- Closes the electronics bay of a small quadcopter and carries the battery bracket above and the flight controller below.
- Positions in mm from the middle of the motors, x to the tail.
- Stands on four 4.5 mm posts with M2 threads: (-36.3, ±10.2) and (56.3, ±6.4). The screws are 5 mm long.
- Controller: four countersunk M2 screws, 20 mm square, centred at (-3, 0). The bracket covers the rear two.
- Bracket: M2 screws from above at (-21, 0) and (15, 0); 2.2 mm pegs at (-15.2, 0) and (8.7, ±4.3).
- Video transmitter hangs below, x = 24.5 to 44.5, on a 2.5 mm cable tie.
- An antenna mast rises through at (53.3, 0), its front rounded to 8.6 mm.
- Two 2.3 mm battery wires rise near (6, -20).
- Propellers, 64 mm, turn at this height round (-38, ±49.5) and (38, ±44).
- Payload pulls with 2.4 N at full lift, and about 44 N in a 1 m fall. Full sun. 300 a year.

The propellers set the outline. At the front bosses the plate reaches 13.3 mm from the centre line and clears the blades by 4.3 mm. Its tail narrows to 7.6 mm each side and clears them by 4.5 mm.

It is ASA for the sun, printed flat with the counterbores up, and 3.6 mm thick. That takes a 3 mm brass insert for each bracket screw. At the posts the heads are sunk 2 mm, so a 5 mm screw has 3.4 mm of thread instead of 1.4 mm.

The controller's heads sit 0.2 mm below the surface, since the bracket stands on two of them. One long opening saves mass, and its edges locate the bracket's three pegs. Two slots leave a 4 mm rib for the transmitter's tie. The mast passes a round notch, open to the rear. An open hook on the left lets the battery wires rise just behind it. Strength in a fall is to be tested.

CAD program (build123d, mm):

```python
"""Top plate."""

import math
from build123d import *

PLATE_T = 3.6
M2_CLEAR = 2.4
M2_CLOSE = 2.3
HEAD_D = 3.8
HEAD_BORE = 4.4
SUNK_RIM = 0.3
SUNK_DROP = 0.2
COUNTERSINK_D = HEAD_D + 2 * (SUNK_RIM + SUNK_DROP)
INSERT_D, INSERT_H = 3, 3
LEAD_IN = 0.3
PEG_HOLE = 2.6
FRONT_POST, REAR_POST = (-36.3, 10.2), (56.3, 6.4)
STACK_X = -3
ESC_PATTERN, FC_PATTERN = 25.5, 20  # the standard whoop and 20 x 20 board patterns
ESC_REACH = ESC_PATTERN / math.sqrt(2)
ESC_ENDS = [(STACK_X - ESC_REACH, 0), (STACK_X + ESC_REACH, 0)]
FC_SCREWS = [(STACK_X + i * FC_PATTERN / 2, j * FC_PATTERN / 2) for i in (-1, 1) for j in (-1, 1)]
PLATE_FRONT, PLATE_BOSS_D, PLATE_SINK, PLATE_EDGE = -35.6, 6.2, 2, 0.5
PLATE_NECK = [(FRONT_POST[0], 13.1), (-26, 13.1)]
PLATE_WAIST = [(-26, 13.1), (-20, 15.3), (-15, 18.3), (-10, 19.5), (0.6, 19.5)]
PLATE_TAIL = [(0.6, 16.9), (5, 16), (12, 14), (19.5, 10.7), (27, 8.3), (36, 7.6)]
PLATE_WINDOW = [(-24.8, 0), (-23.4, 3.4), (-27.2, 9.6), (-33, 9.6)]
PLATE_SLOT = [(30.5, 2), (47, 2), (47, 4.7), (34, 4.7)]
HOOK_AT, EAR_AT, HOOK_D, HOOK_BORE = (0.6, -18.8), (3.6, 17.4), 6.6, 3.8
STRAP_SLOT_AT, STRAP_SLOT = (0, 8.4), (9, 2)
NOTCH_X, NOTCH_D = 53.3, 9.2
PLATE_RELIEF = [(-16.5, 4), (-11, 5.6), (10, 5.6)]  # under the bracket, whose three pegs find its edges


def both(point):
    return [(point[0], -point[1]), point]


def whole(half):
    """A half outline and its mirror image, as one loop."""
    return half + [(x, -y) for x, y in half[::-1] if y]


def outline(points):
    """The points of a loop, anticlockwise."""
    area = sum(a[0] * b[1] - a[1] * b[0] for a, b in zip(points, points[1:] + points[:1]))
    return points if area > 0 else points[::-1]


def insert_hole(depth=None):
    """The insert stops on a shoulder, and the screw runs on."""
    CounterSinkHole(INSERT_D / 2, INSERT_D / 2 + LEAD_IN, INSERT_H, 90)
    Hole(M2_CLEAR / 2, depth)


with BuildPart() as plate:
    with BuildSketch():
        with BuildLine():
            Polyline((PLATE_FRONT, 0), (PLATE_FRONT, FRONT_POST[1]), *PLATE_NECK)
            Spline(*PLATE_WAIST, tangents=[(1, 0), (1, 0)])
            Line(PLATE_WAIST[-1], PLATE_TAIL[0])
            Spline(*PLATE_TAIL, tangents=[(1, -0.15), (1, 0)])
            Polyline(PLATE_TAIL[-1], (REAR_POST[0], PLATE_TAIL[-1][1]), (REAR_POST[0], 0), (PLATE_FRONT, 0))
        make_face()
        with Locations((NOTCH_X, 0)):
            Circle(NOTCH_D / 2, mode=Mode.SUBTRACT)
        with Locations(FRONT_POST, REAR_POST):
            Circle(PLATE_BOSS_D / 2)
        mirror(about=Plane.XZ)
        with Locations(HOOK_AT, EAR_AT):
            Circle(HOOK_D / 2)
    extrude(amount=PLATE_T)
    fillet(plate.edges().group_by(Axis.Z)[-1], PLATE_EDGE)
    with BuildSketch(), Locations(HOOK_AT):  # the left ear is an open hook; the battery lead rises just behind it
        Circle(HOOK_BORE / 2)
        with Locations((0, HOOK_BORE / 2)):
            Rectangle(HOOK_D, HOOK_D, align=(Align.MIN, Align.MAX))
    extrude(amount=PLATE_T, mode=Mode.SUBTRACT)
    with BuildSketch() as openings:
        Polygon(*outline(whole(PLATE_WINDOW)), align=None)
        fillet(openings.vertices(), 1.8)
    extrude(amount=PLATE_T, mode=Mode.SUBTRACT)
    with BuildSketch() as relief:
        Polygon(*outline(whole(PLATE_RELIEF)), align=None)
        fillet(relief.vertices(), PEG_HOLE / 2)
    extrude(amount=PLATE_T, mode=Mode.SUBTRACT)
    with BuildSketch() as slots:
        Polygon(*PLATE_SLOT, align=None)
        fillet(slots.vertices(), 0.5)
        with Locations(STRAP_SLOT_AT):  # for a battery strap, when the bracket is off
            SlotOverall(*STRAP_SLOT)
        mirror(about=Plane.XZ)
    extrude(amount=PLATE_T, mode=Mode.SUBTRACT)
    with Locations(Pos(Z=PLATE_T)):
        with Locations(*both(FRONT_POST), *both(REAR_POST)):
            CounterBoreHole(M2_CLOSE / 2, HEAD_BORE / 2, PLATE_SINK)
        with Locations(*FC_SCREWS):
            CounterSinkHole(M2_CLEAR / 2, COUNTERSINK_D / 2, counter_sink_angle=90)
        with Locations(*ESC_ENDS):
            insert_hole()

result = plate.part
```
